The spinning laser head of a robot vacuum needs a base that carries its bearing and its motor. Origin: the head's axis at the tops of the chassis's posts; z up.

- Posts for 2.2 mm screws at (±34, −7) and (±20, −31).
- Bearing 20 × 32 × 7 mm, z 4.5 to 11.5, glued on by its inner ring, whose face is 23.8 mm across. The outer ring turns at 300 rpm.
- A fixed power coil, 15.8 mm across, stands inside the bearing from z 2; its wires leave downward.
- Motor at (−42, 22), hanging below: 24.4 mm across, boss 6.4 mm, two M2.5 screws 8.5 mm out, square to the line between the axes, with locking patches.
- Optical switch on top at (0, 24.4), foot at z 2. A slotted ring over it comes down to z 3.9.

For y from −39 to 2 the main board leaves 47 mm on each side; below −39 it runs right across. The head must stay level for years. 200,000 a year.

Level for years means no creep under the screws and no swelling in damp air, so I choose glass-filled PBT over nylon. It is one moulding in two plain halves.

The plate is 2 mm thick, which puts coil and switch at their height and stays under the slotted ring. Its outline is drawn tight round the slotted ring, the motor and the four posts, and clears the main board.

A boss lifts the bearing to z 4.5. It is 23.4 mm across at its top, just less than the inner ring's face, so it can't touch the turning ring. Above it a spigot of 19.94 mm fits the bearing's bore with 0.06 mm for the glue, straight next to the shoulder, then tapered with a lead-in for assembly.

The spigot is hollow for the coil, 16.4 mm inside at its mouth; its wall is then about 1.8 mm, close to the plate's. The draft narrows it to 16.07 mm at the coil's foot, which leaves the coil 0.27 mm. A mouth of 16.2 mm would leave only 0.07 mm there, less than a moulding's tolerance. A 6 mm hole lets the wires out. The motor's boss sits in a 6.5 mm hole, which sets the belt's distance.

The model, in build123d:

```python
"""Lidar base. The tops of the posts, z = 0 in the brief, lie at z = 64 here."""

import math
from build123d import *

SIDES = (1, -1)
WALL = 2
DRAFT = 0.6
SEAT_LAND = 2.8
LARGE, SMALL = 2.9, 2.2  # thread-forming screws
CLEAR_R = {LARGE: 1.7, SMALL: 1.3}
MOTOR_SCREW = 8.5
MOTOR_BOSS_R = 3.2
BOARD_Z = 64
LIDAR_SCREWS = [(s * x, y) for s in SIDES for x, y in ((34, -7), (20, -31))]  # from the lidar's axis
LIDAR_MOTOR = (-42, 22)


def polar(r, angle, about=(0, 0)):
    return about[0] + r * math.cos(math.radians(angle)), about[1] + r * math.sin(math.radians(angle))


def bearing_to(a, b):
    return math.degrees(math.atan2(b[1] - a[1], b[0] - a[0]))


def face_of(edges):
    face = Face(Wire(edges))
    return face if face.normal_at().Z > 0 else -face


def disc(r, at=(0, 0)):
    return Face(Wire.make_circle(r, Plane(origin=(*at, 0))))


def discs(r, places):
    return [disc(r, at) for at in places]


def polygon(*corners):
    """A corner with a third number is rounded to that radius."""
    edges, ends = [], []
    for k, (x, y, *r) in enumerate(corners):
        here = Vector(x, y)
        back, on = ((Vector(*corners[i % len(corners)][:2]) - here).normalized() for i in (k - 1, k + 1))
        half = math.radians(back.get_angle(on)) / 2
        reach = r[0] / math.tan(half) if r and r[0] else 0
        ends.append((here + back * reach, here + on * reach))
        if reach:
            edges.append(Edge.make_three_point_arc(ends[-1][0], here + (back + on).normalized() * (r[0] / math.sin(half) - r[0]), ends[-1][1]))
    return face_of(edges + [Edge.make_line(ends[k - 1][1], ends[k][0]) for k in range(len(ends)) if (ends[k - 1][1] - ends[k][0]).length > 1e-6])


def hull(*circles, grow=0):
    """A band drawn tight round circles ((x, y), r); those that it doesn't touch are passed over."""
    circles = [(at, r + grow) for at, r in circles]
    outmost = [max(range(len(circles)), key=lambda i: sum(p * q for p, q in zip(circles[i][0], polar(1, a))) + circles[i][1]) for a in range(0, 360, 3)]
    ring = [circles[i] for k, i in enumerate(outmost) if i != outmost[k - 1]]
    leaves = [bearing_to(a, b) - math.degrees(math.acos((ra - rb) / math.dist(a, b))) for (a, ra), (b, rb) in zip(ring, ring[1:] + ring[:1])]
    edges = []
    for k, (at, r) in enumerate(ring):
        start, end, (to, to_r) = leaves[k - 1], leaves[k], ring[(k + 1) % len(ring)]
        edges.append(Edge.make_three_point_arc(polar(r, start, at), polar(r, start + (end - start) % 360 / 2, at), polar(r, end, at)))
        edges.append(Edge.make_line(polar(r, end, at), polar(to_r, end, to)))
    return face_of(edges)


FRONT = Plane.XZ  # sketch in x and z; heights run toward -y


def prisms(outlines, start, end, draft=DRAFT, on=Plane.XY):
    """Outlines as drawn at height start, narrowing by the draft toward end; with the usual draft, straight if 3 high or less."""
    out = []
    for face in (f for outline in (outlines if isinstance(outlines, list) else [outlines]) for f in outline.faces()):
        solid = Solid.extrude(Pos(0, 0, start) * face, (0, 0, end - start))
        if abs(draft) >= 1 or draft and abs(end - start) > 3:
            solid = solid.draft([f for f in solid.faces() if f.bounding_box().size.Z > 0.1], Plane((0, 0, start), z_dir=(0, 0, end - start)), draft)
        out.append(on.location * solid)
    return out


def lathed(profile, at=(0, 0), start=0, arc=360):
    """A profile of (radius, height) about an upright axis."""
    return Pos(*at) * Rot(0, 0, start) * Solid.revolve(FRONT.location * polygon(*profile), arc, Axis.Z)


def pad(outlines, start, end, draft=DRAFT, on=Plane.XY):
    add(prisms(outlines, start, end, draft, on))


def pocket(outlines, start, end, draft=DRAFT, on=Plane.XY):
    add(prisms(outlines, start, end, draft, on), mode=Mode.SUBTRACT)


def bore(outlines, start, end, on=Plane.XY):
    """A hole through a wall, or a seat: no draft."""
    pocket(outlines, start, end, 0, on)


def seat_shape(r, shoulder, mouth, flare):
    """A bearing's seat: straight next to its shoulder, then drafted, with a lead-in at its mouth."""
    way, taper = math.copysign(1, mouth - shoulder), flare * (abs(mouth - shoulder) - SEAT_LAND) / 9
    return lathed([(0, shoulder), (r, shoulder), (r, shoulder + way * SEAT_LAND), (r + taper, mouth - way * 0.4), (r + taper + flare, mouth), (0, mouth)])


def spigot(r, shoulder, tip):
    add(seat_shape(r, shoulder, tip, -0.3))


LIDAR_BEARING_Z = BOARD_Z + 4.5
LIDAR_PLATE = BOARD_Z + WALL
LIDAR_MOTOR_SCREWS = [polar(MOTOR_SCREW, bearing_to((0, 0), LIDAR_MOTOR) + 90 * s, LIDAR_MOTOR) for s in SIDES]

with BuildPart() as base:
    pad(hull(((0, 0), 31), (LIDAR_MOTOR, 13.5), *((at, 4) for at in LIDAR_SCREWS)), BOARD_Z, LIDAR_PLATE)
    pad(disc(11.8), LIDAR_PLATE, LIDAR_BEARING_Z, 2)
    spigot(9.97, LIDAR_BEARING_Z, LIDAR_BEARING_Z + 7)
    pocket(disc(8.2), LIDAR_BEARING_Z + 7, LIDAR_PLATE, 1)  # wide enough at its narrow foot for the coil
    bore([disc(3), disc(MOTOR_BOSS_R + 0.05, LIDAR_MOTOR), *discs(1.4, LIDAR_MOTOR_SCREWS), *discs(CLEAR_R[SMALL], LIDAR_SCREWS)], BOARD_Z, LIDAR_PLATE)

result = base.part
```
